The road wheels of our tracked robot are made in two halves. Please design the half that faces the hull; the same piece must serve driven and free wheels. Zero is the plane where the halves meet, positive toward the hull, and the wheel's face lies at 12 mm.

- Other half: three round pegs, 3.1 mm across and 4 mm long, on a 14 mm radius. In a free wheel it holds a bush whose 13 mm flange ends at -1.3 and must not creep out.
- Track: 36 teeth a turn, lying on a 20.9 mm radius. Teeth are 2 mm wide at the root, 1 mm at the tip and 1.7 mm high, out to 9.4 mm from zero. A central rib, 2.6 mm wide, reaches in to 18.4 mm radius.
- Driven wheel: a 13 mm hexagon hub ending at 7 mm, then an 8.7 mm spigot.
- Free wheel: a bush with a 9 mm body from 4 to 7 mm and a 13 mm flange from 7 to 9 mm. The axle's collar, a 10 mm hexagon, ends at 9.2 mm and keeps this bush in.

Peak torque is 0.5 N m, a knock 50 N. Yearly need: 12,000.

One piece for both duties works because the bush's 13 mm flange fits inside the hexagon that the hub needs. The pocket is 13.2 mm across flats and 5 mm deep. Below it an 8.9 mm seat grips the bush by 0.1 mm and clears the hub's spigot.

I mould it in acetal, which slides well against the track. The parting plane runs through the rib's groove, so each half carries 1.6 mm of its width, open to the mould, and no slide is needed. The tooth gaps are 2.4 mm at the mouth and 2 mm deep beside the groove, which leaves 0.3 mm under each tooth. Draft makes them narrower and shallower toward the flange, where 0.22 mm is left.

The peg sockets are hexagons, 3 mm across flats. Each round peg flattens along six lines, which is gentler than a full round press fit.

A central sleeve runs 1 mm past the meeting plane and ends 0.3 mm from the other bush's flange, so that bush cannot creep out. Three ribs tie the sleeve to the rim.

CAD program (build123d, mm):

```python
"""Inner wheel."""

import functools
import math
from build123d import *

DRAFT, LEAST_DRAFT = 1, 0.6
COVE = 1  # radius in the inside corners of moulded walls
WALL = 1.8  # round and under the hexagon pocket
RIB = 1.2
TEETH = 36
LAND_R = 20.9
TRACK_W = 24
WHEEL_GAP = (2.4, 1.4, 2)  # mouth, floor, depth
HALF_W = TRACK_W / 2
FLANGE_R, FLANGE_T, DISC_T = 20.8, 2.4, 2
GROOVE_W, GROOVE_R = 3.2, 18
RIM_R = 16.6  # inside of the toothed rim
RECESS_DEEP = 4
PEG_R, PEG_D, PEG_L, PEG_BOSS = 14, 3, 4, 5.6  # three pegs join the halves
WHEEL_HUB_D, WHEEL_WEB = 12.4, 1.5
HEX_AF, HEX_DEEP = 13, 5  # drive hub and its pocket
BUSH_D = 9
BUSH_L = 5
BUSH_FLANGE_T = 2
PRESS = 0.1  # of a bush or peg in its moulded seat
OUTER_SEAT_Z = HALF_W - RECESS_DEEP - WHEEL_WEB - 0.2 - BUSH_L + BUSH_FLANGE_T  # under the outer bush's flange, measured from the meeting plane into the other half
UP = (Align.CENTER, Align.CENTER, Align.MIN)


def lean(height, angle=DRAFT):
    """How far a drafted wall moves over a height."""
    return abs(height) * math.tan(math.radians(angle))


def polar(r, angle):
    return r * math.cos(math.radians(angle)), r * math.sin(math.radians(angle))


def top(z):
    return Plane.XY.offset(z)


def under(z):
    """A sketch plane at height z that looks down."""
    return Plane((0, 0, z), x_dir=(1, 0, 0), z_dir=(0, 0, -1))


def boss(places, d, root, tip, mode=Mode.ADD, draft=DRAFT):
    """Round drafted posts or cored holes, d across at the tip."""
    wide = d / 2 + lean(tip - root, draft)
    with Locations(*[(x, y, min(root, tip)) for x, y in places]):
        Cone(*((wide, d / 2) if tip > root else (d / 2, wide)), abs(tip - root), align=UP, mode=mode)


def bore(places, d, z0, z1):
    """Straight holes between two heights."""
    with Locations(*[(x, y, min(z0, z1)) for x, y in places]):
        Cylinder(d / 2, abs(z1 - z0), align=UP, mode=Mode.SUBTRACT)


def lead_in(places, d, mouth, floor):
    boss(places, d - 0.2, mouth, mouth + math.copysign(0.4, floor - mouth), Mode.SUBTRACT, 45)


def seat_hole(places, d, mouth, floor):
    """Straight holes that take a peg, bush or shaft."""
    bore(places, d, mouth, floor)
    lead_in(places, d, mouth, floor)


def both_sides(points):
    """An outline from its half at +x."""
    return [*points, *[(-x, y) for x, y in reversed(points)]]


def tooth(root, tip, height, foot):
    """A tooth across a line at y = foot, with a stub that reaches behind it."""
    back = -math.copysign(0.4, height)
    with BuildSketch() as outline:
        corners = both_sides([(root / 2, foot + back), (root / 2, foot + back / 4), (tip / 2, foot + height)])
        Polygon(*(corners if height > 0 else corners[::-1]), align=None)
    return outline.sketch


def pegs():
    return [polar(PEG_R, 120 * k) for k in range(3)]


@functools.cache
def wheel_shell():
    """What both halves of a wheel share: z = 0 is where they meet, and the flange lies at +z."""
    low, high = GROOVE_W / 2, HALF_W - FLANGE_T
    with BuildPart() as gap:
        with BuildSketch(top(low)):
            add(tooth(*WHEEL_GAP[:2], -WHEEL_GAP[2], LAND_R))
        extrude(amount=high - low, taper=LEAST_DRAFT)
    with BuildPart() as shell:
        with BuildSketch(Plane.XZ):
            Polygon((RIM_R, 0), (GROOVE_R, 0), (GROOVE_R, low), (LAND_R - lean(high - low, LEAST_DRAFT), low), (LAND_R, high), (FLANGE_R, high), (FLANGE_R, HALF_W),
                    (0, HALF_W), (0, HALF_W - DISC_T), (RIM_R - lean(HALF_W - DISC_T), HALF_W - DISC_T), align=None)
            fillet(vertices().sort_by_distance((FLANGE_R, HALF_W))[0], 0.6)
            fillet(vertices().sort_by_distance((RIM_R, HALF_W - DISC_T))[0], COVE)
        revolve(axis=Axis.Z)
        with PolarLocations(0, TEETH):
            add(gap.part, mode=Mode.SUBTRACT)
        with BuildSketch(under(HALF_W - 1)):
            with PolarLocations((WHEEL_HUB_D / 2 + RIM_R) / 2, 3):
                Rectangle(RIM_R - WHEEL_HUB_D / 2 + 1.4, RIB + 0.2)
        extrude(amount=HALF_W - 5, taper=DRAFT)
    return shell.part


floor, seat_end = HALF_W - HEX_DEEP, HALF_W - HEX_DEEP - 4
sleeve_end = BUSH_FLANGE_T + 0.3 - OUTER_SEAT_Z  # traps the outer bush; the axle's collar traps the inner one
with BuildPart() as wheel:
    add(wheel_shell())
    with BuildSketch(under(HALF_W - 1)):
        RegularPolygon(HEX_AF / 2 + WALL + 0.1, 6, major_radius=False)
    extrude(amount=HEX_DEEP + WALL - 1, taper=DRAFT)
    boss([(0, 0)], WHEEL_HUB_D, floor, sleeve_end)
    boss(pegs(), PEG_BOSS, HALF_W - 1, 0)
    with BuildSketch(under(HALF_W)):
        RegularPolygon(HEX_AF / 2 + 0.1, 6, major_radius=False)
    extrude(amount=HEX_DEEP, taper=LEAST_DRAFT, mode=Mode.SUBTRACT)
    seat_hole([(0, 0)], BUSH_D - PRESS, floor, seat_end)
    boss([(0, 0)], BUSH_D + 0.1, sleeve_end, seat_end, Mode.SUBTRACT)
    with BuildSketch():  # each round peg flattens against the six sides of its socket
        with PolarLocations(PEG_R, 3):
            RegularPolygon(PEG_D / 2, 6, major_radius=False)
    extrude(amount=PEG_L + 0.3, mode=Mode.SUBTRACT)
    lead_in(pegs(), PEG_D, 0, PEG_L)
    boss(pegs(), PEG_D - 0.4, PEG_L, HALF_W - DISC_T, Mode.SUBTRACT)

result = wheel.part
```
